- Winds the single 3 mm steel rope of a lift: 5.44 m over the stroke, in one layer, with at least two turns always left on.
- The rope pulls 490 N in work and must run at 0.65 m/s or more.
- The shaft is 20 mm in diameter and turns at up to 150 rpm, with 30 N m continuously and 40 N m at peak. Its key is 6 mm wide, 40 mm long and stands 2.5 mm proud.
- A 25 mm shaft collar bears on one end face.
- A side disc, 4.76 mm thick, goes on each end with four M5 screws on a 66 mm circle. The rope's end leaves through a slot in the disc at the collar's end and is clamped on that disc's outer face.
- Measured from the axis, a back plate stands at 76.6 mm, and a plastic rope guard on it reaches to 48.6 mm. The frame's side plates are 116 mm apart, and the discs and a spacer share that room.
- Damp site air; 300 a year.

Speed and torque bracket the diameter. At 150 rpm, 0.65 m/s needs a rope circle of at least 83 mm. At 490 N, 30 N m allows at most 122 mm. A 90 mm drum, with the rope lying at about 91 mm, gives 0.71 m/s for 22 N m. The rope's outside then lies 47 mm from the axis, 1.6 mm clear of the guard.

The stroke takes 5,440 / (π × 91) = 19 turns. With nearly three dead turns that makes 22. At 3.5 mm pitch they fill 77 mm of the 84 mm length. A left-hand groove, 1 mm deep with 90 degree flanks, keeps neighbouring turns apart.

At the 40 N m peak the key presses on its keyway with 4,000 / (2.5 × 34) = 47 N/mm², which S235 bears. The drum is turned from solid bar: heavier than a tube with welded ends, but there is no weld to pull the bore out of true. The keyway is broached, and both ends have M5 threads 10 mm deep.

The model, in build123d:

```python
"""Drum."""

import math
from build123d import *

DRUM_D = 90
DRUM_L = 84
DRUM_BORE = 20
DRUM_PCD = 66
GROOVE_PITCH = 3.5
KEY = 6
KEY_RISE = 2.8
GROOVE_START = 20
PITCH_OF = {3: 0.5, 4: 0.7, 5: 0.8, 6: 1, 8: 1.25, 10: 1.5, 12: 1.75, 16: 2}
X, Y, Z = Vector(1, 0, 0), Vector(0, 1, 0), Vector(0, 0, 1)
BASED = (Align.CENTER, Align.CENTER, Align.MIN)


def on(origin, way=Z, across=None):
    """A place with its z along way and its x along across."""
    way = Vector(way)
    return Plane(origin=origin, z_dir=way, x_dir=across or (Y if abs(way.X) > 0.9 else X)).location


def polar(radius, angle):
    return radius * math.cos(math.radians(angle)), radius * math.sin(math.radians(angle))


def ring_of(circle, first=45, count=4):
    return [polar(circle / 2, first + 360 / count * k) for k in range(count)]


def block(xs, ys, zs, mode=Mode.ADD):
    with Locations((sum(xs) / 2, sum(ys) / 2, sum(zs) / 2)):
        Box(abs(xs[1] - xs[0]), abs(ys[1] - ys[0]), abs(zs[1] - zs[0]), mode=mode)


def rod(points, way, d, length, mode=Mode.ADD):
    with Locations(*[on(p, way) for p in points]):
        Cylinder(d / 2, length, align=BASED, mode=mode)


def bore(points, way, d, depth):
    rod(points, way, d, depth, Mode.SUBTRACT)


def drilled(points, way, d, depth):
    """Blind holes that end in the drill's point."""
    bore(points, way, d, depth)
    with Locations(*[on(Vector(p) + Vector(way) * depth, way) for p in points]):
        Cone(d / 2, 0, 0.3 * d, align=BASED, mode=Mode.SUBTRACT)


def tapped(points, way, d, depth):
    """Blind threads, drilled three pitches deeper."""
    drilled(points, way, round(d - PITCH_OF[d] + 0.01, 1), depth + 3 * PITCH_OF[d])
    bore(points, way, d, depth)


def outline(corners):
    """A sketch through corners (x, y), or (x, y, radius) where one is rounded."""
    with BuildSketch() as sketch:
        Polygon(*[c[:2] for c in corners], align=None)
        for x, y, radius in [c for c in corners if len(c) == 3]:
            fillet(sketch.vertices().sort_by_distance((x, y, 0))[0], radius)
    face = sketch.face()
    return face if face.normal_at().Z > 0 else -face


GROOVE_DEEP = 1
GROOVE_TIP = 0.9

top = GROOVE_TIP / 2 + GROOVE_DEEP + 0.2
with BuildPart() as drum:
    Cylinder(DRUM_D / 2, DRUM_L, align=BASED)
    root, mouth = DRUM_D / 2 - GROOVE_DEEP, DRUM_D / 2 + 0.2
    section = Plane.XZ * outline([(root, -GROOVE_TIP / 2), (mouth, -top), (mouth, top), (root, GROOVE_TIP / 2)])
    groove = sweep(section, Edge.make_helix(GROOVE_PITCH, GROOVE_PITCH, root, lefthand=True), is_frenet=True, mode=Mode.PRIVATE)
    add([Pos(0, 0, k * GROOVE_PITCH) * Rot(0, 0, GROOVE_START) * groove.solid() for k in range(-1, round(DRUM_L / GROOVE_PITCH) + 1)], mode=Mode.SUBTRACT)
    bore([(0, 0, 0)], Z, DRUM_BORE, DRUM_L)
    block((0, DRUM_BORE / 2 + KEY_RISE), (-KEY / 2, KEY / 2), (0, DRUM_L), Mode.SUBTRACT)
    tapped([(x, y, 0) for x, y in ring_of(DRUM_PCD)], Z, 5, 10)
    tapped([(x, y, DRUM_L) for x, y in ring_of(DRUM_PCD)], -Z, 5, 10)

result = drum.part
```
